- Front half of a walking robot's shoe. It hides the foot's plate and takes the kicks against furniture.
- Datum: under the ankle's centre. y rearwards, z above the floor.
- Foot plate: its top is at z 4.5, its front edge at y −63, and it is 61 wide. Its front corners are cut off at 45 degrees, 4.2 along each edge. M3 screws come up through it at (±23, −55) and (±23, −21).
- The sole under the plate is 1.5 thick and must stay the only thing that touches the floor.
- A heel cover begins at y 0.3.
- The ankle block is 46 wide from z 32 up, and its front is at y −10. The foot rolls under it by 22 degrees each way, about an axis at z 24.
- The other foot leaves about 40 between the shoes.
- Needed: 80 a year.

Toes get kicked, so this cover is printed in ABS with a 2 mm wall.

It is 69 mm wide and reaches 4 mm beyond the plate's edge at the front and on both sides. Its rim comes down past the plate to z 1.5, so a kick meets the cover first while the sole alone touches the floor. The lower edge is bevelled by 2.5 mm.

Four posts, 8.5 mm across, stand on the plate and run up to the roof, so they also carry a foot that steps on the toe. Brass M3 inserts in them take the screws from below.

At the rear the roof falls to about 32 mm and has a notch 58 mm wide from y −11.5 on. With the foot rolled to its stop, the ankle block's flank reaches 28.4 mm from the middle at the roof's height, so 0.6 mm remains. A shallow step runs round the top face.

CAD program (build123d, mm):

```python
"""Toe cover."""

import math
from collections import namedtuple
from build123d import *

Z = Vector(0, 0, 1)
CUT, KEEP = Mode.SUBTRACT, Mode.INTERSECT
PITCH = {2: 0.4, 2.5: 0.45, 3: 0.5, 4: 0.7}
CLEARANCE = {2: 2.4, 2.5: 2.9, 3: 3.4, 4: 4.5}
COUNTERBORE = {2: 4.4, 2.5: 5.2, 3: 6.2, 4: 8}
SUNK_HEAD = 2.24  # ISO 10642 head, in diameters
GAP = 0.3  # the cover ends this far ahead of y 0
FOOT_W, FOOT_Y, FOOT_CORNER, FOOT_WALL, FOOT_BEVEL = 69, (-67, 63), 6.5, 2, 2.5
SOLE_T, FOOT_PLATE_T = 1.5, 3
TOE_Z, INSTEP_Z, WAIST_Z, HEEL_Z, FOOT_CHAMFER = 35, 37, 32, 47.5, 7
INSTEP_Y, HEEL_Y, FOOT_NOTCH_W, FOOT_NOTCH_Y = -24, 16, 58, -11.5
TOE_SEAM = (1.2, 0.5)
TOE_SCREWS = [(-23, -55), (23, -55), (-23, -21), (23, -21)]


def across(x):
    """The plane at x: its sketch is in y and z, and extrudes toward +x."""
    return Plane.YZ.offset(x)


def facing(y):
    """The plane at y: its sketch is in x and z, and extrudes toward -y."""
    return Plane.XZ.offset(-y)


def level(z):
    return Plane.XY.offset(z)


def both_sides(half):
    """An outline from its right half, given from bottom to top."""
    return [*half, *((-p[0], *p[1:]) for p in reversed(half))]


def outline(*corners):
    """A polygon; a corner's third number is its radius."""
    points = [c[:2] for c in corners]
    if sum(a[0] * b[1] - a[1] * b[0] for a, b in zip(points, points[1:] + points[:1])) < 0:
        points.reverse()
    with BuildSketch() as sketch:
        Polygon(*points, align=None)
        for corner in corners:
            if len(corner) > 2 and corner[2]:
                fillet(sketch.vertices().sort_by_distance((*corner[:2], 0))[0], corner[2])
    return sketch.sketch


def panel(us, vs, radius=0):
    """A rectangle between two pairs of coordinates."""
    return outline(*[(u, v, radius) for u, v in ((us[0], vs[0]), (us[1], vs[0]), (us[1], vs[1]), (us[0], vs[1]))])


def span(size, middle=0):
    return (middle - size / 2, middle + size / 2)


def barrel(start, way, d, length, mode=Mode.ADD):
    with Locations(Plane(origin=start, z_dir=way)):
        Cylinder(d / 2, length, align=(Align.CENTER, Align.CENTER, Align.MIN), mode=mode)


Drilled = namedtuple("Drilled", "kind size at way depth blind sink", defaults=(False, 0))


def hole_sizes(hole):
    """The drill's diameter, and how deep its full diameter goes."""
    if hole.kind == "tap":
        return round(hole.size - PITCH[hole.size], 2), hole.depth + hole.blind * 2 * PITCH[hole.size]
    if hole.kind == "ream":
        return round(hole.size - 0.2, 1), hole.depth + hole.blind * 0.6
    return {"plain": hole.size, "insert": hole.size + 1.05}.get(hole.kind) or CLEARANCE[hole.size], hole.depth


def drill(holes):
    tools = []
    for hole in holes:
        d, depth = hole_sizes(hole)
        r, tip = d / 2, d / 2 * math.tan(math.radians(20)) * hole.blind
        wall = [(r, 0), (r, depth)]
        if hole.kind in ("tap", "ream"):
            wall = [(hole.size / 2, -0.5), (hole.size / 2, hole.depth)] + [(r, hole.depth), (r, depth)] * hole.blind
        elif hole.kind == "sunk":
            head = SUNK_HEAD * hole.size / 2
            wall = [(head + 0.5, -0.5), (r, head - r), (r, depth)]
        elif hole.sink:
            wall = [(COUNTERBORE[hole.size] / 2, -hole.sink), (COUNTERBORE[hole.size] / 2, 0)] + wall
        section = Face(Wire.make_polygon([(u, 0, v) for u, v in ((0, wall[0][1]), *wall, (0, wall[-1][1] + tip))]))
        tools.append(Plane(origin=hole.at, z_dir=hole.way) * Solid.revolve(section, 360, Axis.Z))
    add(tools, mode=CUT)


FOOT_DECK, FOOT_RIM = SOLE_T + FOOT_PLATE_T, FOOT_BEVEL + 1.2


def foot_plan(inset):
    x, front, rear, corner = FOOT_W / 2 - inset, FOOT_Y[0] + inset, FOOT_Y[1] - inset, FOOT_CORNER - inset * (2 - math.sqrt(2))
    return outline(*both_sides([(x - corner, front), (x, front + corner), (x, rear - corner), (x - corner, rear)]))


def shoe(inset, top, low=SOLE_T):
    """A block on the foot's plan with a chamfered top edge."""
    with BuildPart() as part:
        extrude(level(low) * foot_plan(inset), top - inset - low)
        chamfer(part.edges().group_by(Axis.Z)[-1], FOOT_CHAMFER - inset * (2 - math.sqrt(2)))
    return part.part


def foot_cover(inset, heel):
    slope = (INSTEP_Z - TOE_Z) / (INSTEP_Y - FOOT_Y[0] - FOOT_CHAMFER)
    with BuildPart() as part:
        add(shoe(inset, HEEL_Z + (0.4 if inset else 0) if heel else INSTEP_Z, FOOT_DECK + 0.5 if inset else SOLE_T))
        with BuildSketch(across(0)):
            if heel:
                add(outline((0, 0), (0, WAIST_Z - inset), (HEEL_Y + inset, WAIST_Z - inset), (HEEL_Y + inset, HEEL_Z), (FOOT_Y[1] - FOOT_CHAMFER - inset, HEEL_Z), (FOOT_Y[1] - 4 - inset, HEEL_Z - 4), (FOOT_Y[1] + 0.2 - inset, 10), (FOOT_Y[1] + 0.2 - inset, 0)))
            else:
                add(outline((FOOT_Y[0], 0), (FOOT_Y[0], TOE_Z - FOOT_CHAMFER * slope - inset), (INSTEP_Y, INSTEP_Z - inset), (FOOT_NOTCH_Y, WAIST_Z + 1 - inset), (0, WAIST_Z - inset), (0, 0)))
        extrude(amount=FOOT_W, both=True, mode=KEEP)
        if inset:
            extrude(foot_plan(FOOT_RIM), FOOT_DECK + 1)
        else:
            chamfer([e for e in part.edges().group_by(Axis.Z)[0] if abs(e.center().Y) > 1], FOOT_BEVEL)
    return part.part


def cover_posts(points, top):
    for x, y in points:
        barrel((x, y, FOOT_DECK), Z, 8.5, top - FOOT_DECK)
    drill([Drilled("insert", 3, Vector(x, y, FOOT_DECK), Z, 7) for x, y in points])


with BuildPart() as cover:
    add(foot_cover(0, False))
    add(foot_cover(FOOT_WALL, False), mode=CUT)
    cover_posts(TOE_SCREWS, INSTEP_Z)
    add(foot_cover(0, False), mode=KEEP)
    top = cover.faces().filter_by(lambda f: f.normal_at().Z > 0.9).sort_by(SortBy.AREA)[-1]
    with BuildSketch(top):
        add(Plane(top).to_local_coords(top))
        offset(amount=-TOE_SEAM[0], kind=Kind.INTERSECTION, mode=CUT)
    extrude(amount=-TOE_SEAM[1], mode=CUT)
    extrude(level(FOOT_DECK) * panel(span(FOOT_NOTCH_W), (FOOT_NOTCH_Y, HEEL_Y), 2), HEEL_Z, mode=CUT)
    split(bisect_by=facing(-GAP), keep=Keep.TOP)

result = cover.part
```
